Please design the top of the hull of our tracked disposal robot. It closes the hull and carries the arm's turret. Datum: the turret axis, y toward the stern.

- The hull walls are 5052 sheet: side walls' inner faces at x = ±197, stern's outer face at y = 630 (its top edge is trimmed to suit), nose panels at y = -146. A well in the nose, 88 wide, reaches back to y = -131.
- Turret ring: 190 mm spigot at the datum, under a 244 mm flange. At worst it brings 750 N m and 900 N.
- Batteries and electronics lift out through the top. They fill x = ±178.5, y = 165 to 564.
- Their cover spans x = ±202, y = 124 to 592 on a foam gasket, and takes M5 screws at x = ±190, y = 168, 358 and 548, and at x = ±100, y = 133 and 583.
- Aerials: M4 at x = ±125 and ±167, y = 606. Lamp: M12 x 1.5 at (163, 3).

It is hosed down. We build 12 a year.

The walls are 5052, so I use 5052-H32 plate, laser-cut, welded in all round and only then tapped: the M5 holes at x = ±190 end 4.5 mm from the weld, which would spoil finished threads. The weld seals the hull and needs no flange. The cover's gasket lies across the side welds, so they are ground flush there.

The turret's 750 N m reaches the plate as about 750 / 0.244 = 3.1 kN up on one side of the ring and down on the other. I take 8 mm plate. It also gives the M5 cover screws ten turns of thread without inserts.

The ring's hole is 190.5 mm, 0.5 mm over the spigot, so the ring can be set before welding.

The opening is 366 x 432 mm with 10 mm corners, from y = 142 to 574. The batteries pass with 4.5 mm on each side. That leaves strips 14 mm wide along the side walls, with the M5 threads in their middle. The strips are narrow, but the welded side walls back them. A notch 88 mm wide fits round the nose well.

The model, in FreeCAD:

```python
"""Deck."""

import FreeCAD as App
import Part
from FreeCAD import Vector

HULL_X = 205
SIDE_T = 8
SKIN_T = 5
DECK_T = 8
INNER_X = HULL_X - SIDE_T
DECK_Z = 312
STERN_Y = 630
BROW = (-146, DECK_Z)
RECESS_X = 36
RECESS_Y = -136
COVER_Y = 358
OPENING = (366, 432)
COVER_SCREWS = [(x, y) for x in (-190, 190) for y in (-190, 0, 190)] + [(x, y) for x in (-100, 100) for y in (-225, 225)]
AERIAL_X = 146
AERIAL_Y = 606
AERIAL_SCREWS = [(-21, 0), (21, 0)]
LAMP_AT = (163, 3)
RING_SPIGOT = 190


def moved(points, by):
    return [(x + by[0], y + by[1]) for x, y in points]


def outline(*corners):
    """A face through corners (x, y)."""
    points = [Vector(x, y, 0) for x, y in corners]
    return Part.Face(Part.makePolygon(points + points[:1]))


def oblong(width, height, r, depth, at=(0, 0)):
    box = Part.makeBox(width, height, depth, Vector(at[0] - width / 2, at[1] - height / 2, 0))
    corners = [e for e in box.Edges if e.BoundBox.ZLength > depth / 2]
    return box.makeFillet(r, corners)


def holes(d, depth, places):
    return [Part.makeCylinder(d / 2, depth, Vector(x, y, 0)) for x, y in places]


notch = RECESS_X + SIDE_T
deck = outline((-INNER_X, BROW[0]), (-notch, BROW[0]), (-notch, RECESS_Y + SKIN_T), (notch, RECESS_Y + SKIN_T), (notch, BROW[0]), (INNER_X, BROW[0]), (INNER_X, STERN_Y), (-INNER_X, STERN_Y)).extrude(Vector(0, 0, DECK_T))

cuts = [oblong(*OPENING, 10, DECK_T, (0, COVER_Y))]
cuts += holes(RING_SPIGOT + 0.5, DECK_T, [(0, 0)])
cuts += holes(5, DECK_T, moved(COVER_SCREWS, (0, COVER_Y)))
cuts += holes(4, DECK_T, [p for s in (-1, 1) for p in moved(AERIAL_SCREWS, (s * AERIAL_X, AERIAL_Y))])
cuts += holes(12, DECK_T, [LAMP_AT])

result = deck.cut(cuts).removeSplitter()
Part.show(result)
```
